- Carries the equipment in the middle bay of a small boat's hull, above the bilge. Four are needed a year.
- The bay is 701 mm long between two ABS bulkheads. Measure from the aft one, and from the centreline.
- At the floor's underside the ABS hull is open to a half width of 136 mm at 0, 150 at 155, 141 at 355, 120 at 555 and 99 at 701. It widens upward.
- Analyser, 190 x 140 mm, flat-bottomed and 4 kg, centred at 161: feet drilled for M4 at ±50 along and ±80 across.
- Waste tank, 2.2 kg full, at 292: M4 at ±93 across.
- Bilge pump, 60 mm in diameter, stands on the hull at 370 and passes up through the floor.
- Battery, 260 x 150 mm and 7 kg, at 555, on a foam pad. Four M4 pillars at ±85 along and ±82 across carry another 4 kg analyser over it.
- Spilt salt water must drain to the bilge. The boat floats nearly two degrees by the stern.

About 17 kg has to sit above the bilge on a plate that fits a curved hull. I rout it from 8 mm ABS, since a laser would melt the edges and drive hydrogen cyanide out of the plastic. The router follows the curved edge without a special tool, and ABS bonds to the ABS bulkheads at both ends.

The long edges follow the hull at the underside. Since the hull widens upward, a square-cut edge clears it over the full thickness.

Analyser, tank and pillars screw into M4 threads cut in the plate itself. The 8 mm thickness gives them two diameters of engagement and needs no nuts in the bilge. The plate is too limber to span 701 mm from its ends alone. Its long edges, 0.15 mm off the hull, must settle on the sloping wall under load, which is to be tested.

Two openings of 160 x 90 mm, under the aft analyser and the battery, save weight. They drain nothing, because the analyser and the battery's pad cover them. Their 25 mm corners avoid sharp notches. A 76 mm hole leaves 8 mm all round the pump.

Two 12 mm drain holes, 15 mm from the plate's aft end and 100 mm to each side of the centreline, let spilt salt water run to the bilge. With the pump's hole as the only open way down and the boat down by the stern, about 11 mm would stay against the aft bulkhead. The drain holes begin 9 mm from that bulkhead, so the slope holds back only about 0.3 mm.

The model, in CadQuery:

```python
"""Floor. x runs forward from the boat's stern, and the aft bulkhead's face lies at x = 545; y = 0 is the hull's centreline; z points up, and the floor's underside lies at z = 100."""

import math
import cadquery as cq


def tan(angle):
    return math.tan(math.radians(angle))


def grid_of(x, y):
    return [(a * x, b * y) for a in (-1, 1) for b in (-1, 1)]


SIDES = (-1, 1)  # starboard, port
BOND = 0.15
LENGTH = 1910
HULL_WIDTH = 400
SKIN = 3.2
SEAM_Z, SEAM_FALL = 325, 2.3  # a whole hull is too deep to draw: it is parted along its widest line
LINES = [
    (0, 140, 166, 98, 45, 400, 6, 10),
    (175, 172, 138, 124, 56, 417, 9, 12),
    (350, 192, 110, 146, 68, 440, 14, 14),
    (525, HULL_WIDTH / 2, 82, 154, 82, 461, 20, 15),
    (700, HULL_WIDTH / 2, 54, 150, 94, 478, 30, 15),
    (900, 196, 40, 130, 96, 492, 46, 15),
    (1100, 186, 38, 102, 86, 508, 56, 15),
    (1270, 172, 40, 74, 68, 521, 63, 15),
    (1480, 146, 44, 44, 42, 534, 70, 15),
    (1680, 100, 50, 24, 23, 548, 59, 14),
    (1810, 58, 56, 17, 15, 548, 33, 13),
    (LENGTH, 27, 64, 14, 11, 537, 10, 13),
]
BEAMS = [(130, 349), (545, 389), (1252, 457)]  # x of the aft face, z of the middle
BULKHEAD, FLOOR_Z, FLOOR_THICK = 6, 100, 8
BATTERY_X = 1100
PILLARS = [(BATTERY_X + x, y) for x, y in grid_of(85, 82)]
ANALYSER_X = 706
ANALYSER_SCREWS = [(ANALYSER_X + x, y) for x, y in grid_of(50, 80)]
TANK_X = 837
TANK_SCREWS = [(TANK_X, side * 93) for side in SIDES]
BILGE_PUMP = (60, 100)
BILGE_PUMP_X = 915
DRAIN_D = 12
DRAINS = [(BEAMS[1][0] + 15, side * 100) for side in SIDES]  # at the aft end, which floats lowest


def spaced(first, last, count):
    return [first + (last - first) * k / count for k in range(count + 1)]


def faired(rows, x):
    """The row at x, on fair curves through the given rows."""
    rates = [[(v - u) / (b[0] - a[0]) for u, v in zip(a, b)] for a, b in zip(rows, rows[1:])]
    slopes = [rates[0], *([2 * p * q / (p + q) if p * q > 0 else 0 for p, q in zip(a, b)] for a, b in zip(rates, rates[1:])), rates[-1]]
    k = min(max(sum(row[0] <= x for row in rows) - 1, 0), len(rows) - 2)
    h = rows[k + 1][0] - rows[k][0]
    t = (x - rows[k][0]) / h
    return [(1 + 2 * t) * (1 - t) ** 2 * a + t * (1 - t) ** 2 * h * p + t * t * (3 - 2 * t) * b + t * t * (t - 1) * h * q
            for a, b, p, q in zip(rows[k], rows[k + 1], slopes[k], slopes[k + 1])]


def lean(rows, x, *columns):
    """How much thicker a wall looks in a cross section where these sizes change along x."""
    return math.hypot(1, sum(faired(rows, x + 0.5)[k] - faired(rows, x - 0.5)[k] for k in columns))


def seam_z(x):
    return SEAM_Z - x * tan(SEAM_FALL)


def half_width(x, z, wall):
    """Half the width at height z between round bilges and flared sides, less the wall."""
    rim_half, keel, keel_half, bilge = faired(LINES, x)[1:5]
    flare = (rim_half - keel_half) / (seam_z(x) - keel)
    slant = math.hypot(1, flare)
    side = wall * lean(LINES, x, 1)
    radius = bilge - wall
    centre_z = keel + wall * lean(LINES, x, 2) + radius

    def y(height):
        return keel_half + (height - keel) * flare - side * slant

    if z >= centre_z - radius * flare / slant:  # above the bilge
        return y(z)
    return y(centre_z) - radius * slant + math.sqrt(radius**2 - (z - centre_z) ** 2)


ends = BEAMS[1][0], BEAMS[2][0] - BULKHEAD
edge = [(x, half_width(x, FLOOR_Z, SKIN + BOND)) for x in spaced(*ends, 14)]
starboard = [(x, -y) for x, y in edge]
port = edge[::-1]

result = (
    cq.Workplane("XY", origin=(0, 0, FLOOR_Z))
    .moveTo(*starboard[0])
    .spline(starboard[1:], includeCurrent=True)
    .lineTo(*port[0])
    .spline(port[1:], includeCurrent=True)
    .close()
    .extrude(FLOOR_THICK)
    # lightening holes, which the analyser and the battery cover: 160 x 90, with corners of 25
    .pushPoints([(ANALYSER_X, 0), (BATTERY_X, 0)])
    .rect(160 - 2 * 25, 90 - 2 * 25)
    .offset2D(25)
    .cutThruAll()
    .pushPoints([(BILGE_PUMP_X, 0)])
    .circle(BILGE_PUMP[0] / 2 + 8)
    .cutThruAll()
    .pushPoints(PILLARS + ANALYSER_SCREWS + TANK_SCREWS)
    .circle(4 / 2)
    .cutThruAll()
    .pushPoints(DRAINS)
    .circle(DRAIN_D / 2)
    .cutThruAll()
)
```
